This gear turns the inner shaft of a toy helicopter's mast at up to 2,490 rpm with 4.1 mN m, bears 19.6 mN m when its rotor is blocked, until the controller cuts the motor, and passes 0.2 N of rotor lift upward; 200,000 are needed a year, for rooms both dry and damp. On the mast axis, with z = 0 at the lower end of the driving idler's teeth (15 teeth, module 0.25, 20°, shift +0.2, 15.57 mm away, teeth up to z 4.3), a 1.3 mm steel shaft comes from above and ends at z -1.3, and a washer of 1.5 mm bore and 3.8 mm outside takes the lift at z 3.3. The housing's floor lies from z -4.6 to -2.7 and offers a 2.48 mm bore as a foot bearing; the housing is 29.2 mm across inside, the motor's pinion reaches in to 13.4 mm from the axis above z 2.3, and another gear turns above z 5.4.

The axis distance and the housing lead to 110 teeth with a shift of -0.4: 27.8 mm over the tips, 0.7 mm clear of the wall. Acetal is chosen for its steady size. Nylon growing by 0.5 percent would add 0.07 mm to the radius and so close the whole 0.05 mm backlash between the flanks.

The tooth force is only 4.1 / 13.75 = 0.3 N in flight, and 19.6 / 13.75 = 1.4 N with the rotor blocked. At the tip of a single tooth, 0.58 mm high and 0.55 mm thick at its root, the latter makes 1.4 x 0.58 x 6 / (1.3 x 0.55²) = 12 MPa, where acetal yields at some 60 MPa. So a 1.3 mm face is enough, and five spokes 1 mm wide and 0.9 mm thick replace a full web to save mass. With the rotor blocked, each spoke bends at the hub with 19.6 / 12.5 / 5 x 10.8 = 3.4 N mm, or 23 MPa.

The hub is 3.4 mm across and stops 0.1 mm under the washer. Its blind bore, 1.25 mm and 4.5 mm deep, grips the knurled shaft over 4 mm, between the chamfers of its mouth and of the shaft's end, and the bore's floor sets the depth of the press. Below it a solid journal of 2.4 mm, 1.8 mm long, runs in the housing's floor with 0.08 mm of play and steadies the shaft's foot. Teeth and journal are moulded in the same mould half, so they run true to each other.

CAD program (build123d, mm):

```python
"""Lower gear. Its journal, under the blind bore, runs in the housing's floor.

The part's z = 0 is the lower end of its teeth; lower_gear_z, lower_gear_hub and shaft_z count from the ground, 22.6 lower."""

from math import acos, cos, degrees, pi, radians, sin, tan
from build123d import *

shaft_fit = 0.05
LOW = (Align.CENTER, Align.CENTER, Align.MIN)
HIGH = (Align.CENTER, Align.CENTER, Align.MAX)
module, pressure_angle, dedendum, backlash = 0.25, 20, 1.35, 0.05
gear_teeth = 110
gear_form = (-0.4, 0.95)
gear_face = 1.3
gear_rim_r = 12.5
spokes = 5
spoke_t = 0.9
lower_gear_z, lower_gear_hub, journal_d, journal_l = 22.6, (20, 25.8), 2.4, 1.8
lower_gear_hub_d, lower_spoke_w = 3.4, 1
shaft_d = 1.3
shaft_z = 21.3


def polar(radius, angle):
    return radius * cos(radians(angle)), radius * sin(radians(angle))


def toothed(teeth, shift, addendum):
    """The outline of an involute spur gear with one tooth on the x axis. Under the base circle the flanks are radial."""
    pitch_r, alpha = module * teeth / 2, radians(pressure_angle)
    base_r, root, tip = pitch_r * cos(alpha), pitch_r + module * (shift - dedendum), pitch_r + module * (shift + addendum)

    def half_angle(r):
        roll = acos(base_r / max(r, base_r))
        thickness = module * (pi / 2 + 2 * shift * tan(alpha)) - backlash / 2
        return degrees(thickness / (2 * pitch_r) + tan(alpha) - alpha - tan(roll) + roll)

    def flank(middle, side):
        foot, *involute = [polar(r, middle + side * half_angle(r)) for r in (root, *radii)]
        if root >= base_r:
            return [Edge.make_three_point_arc(*involute)]
        return [Edge.make_line(foot, involute[0]), Edge.make_spline([Vector(*p) for p in involute])]

    radii = [root, (root + tip) / 2, tip] if root >= base_r else [base_r + (tip - base_r) * (k / 5) ** 2 for k in range(6)]
    edges = []
    for k in range(teeth):
        middle = 360 * k / teeth
        edges += [*flank(middle, -1), Edge.make_line(*[polar(tip, middle + side * half_angle(tip)) for side in (-1, 1)]), *flank(middle, 1),
                  Edge.make_line(polar(root, middle + half_angle(root)), polar(root, middle + 360 / teeth - half_angle(root)))]
    return Face(Wire(edges))


def main_gear(teeth_z, hub, bore, shaft_end, boss_d, arm_w):
    """A spoked main gear; its teeth stand on z = 0. Its shaft is pressed in from above, to the floor of the bore."""
    outline = toothed(gear_teeth, *gear_form)
    with BuildPart() as gear:
        extrude(outline, amount=gear_face, dir=(0, 0, 1))
        Cylinder(gear_rim_r, gear_face, align=LOW, mode=Mode.SUBTRACT)
        with BuildSketch(Plane.XY.offset(gear_face)):
            with PolarLocations(0, spokes):
                Rectangle(gear_rim_r + 0.3, arm_w, align=(Align.MIN, Align.CENTER))
        extrude(amount=-spoke_t)
        with Locations((0, 0, hub[0] - teeth_z)):
            Cylinder(boss_d / 2, hub[1] - hub[0], align=LOW)
        with Locations((0, 0, shaft_end - teeth_z)):
            Cylinder(bore / 2, hub[1] - shaft_end, align=LOW, mode=Mode.SUBTRACT)
        chamfer(gear.faces().sort_by(Axis.Z)[-1].inner_wires().edges(), 0.3)
    return gear.part


with BuildPart() as gear:
    add(main_gear(lower_gear_z, lower_gear_hub, shaft_d - shaft_fit, shaft_z, lower_gear_hub_d, lower_spoke_w))
    with Locations((0, 0, lower_gear_hub[0] - lower_gear_z)):
        Cylinder(journal_d / 2, journal_l, align=HIGH)
    chamfer(gear.faces().sort_by(Axis.Z)[0].edges(), 0.3)

result = gear.part
```
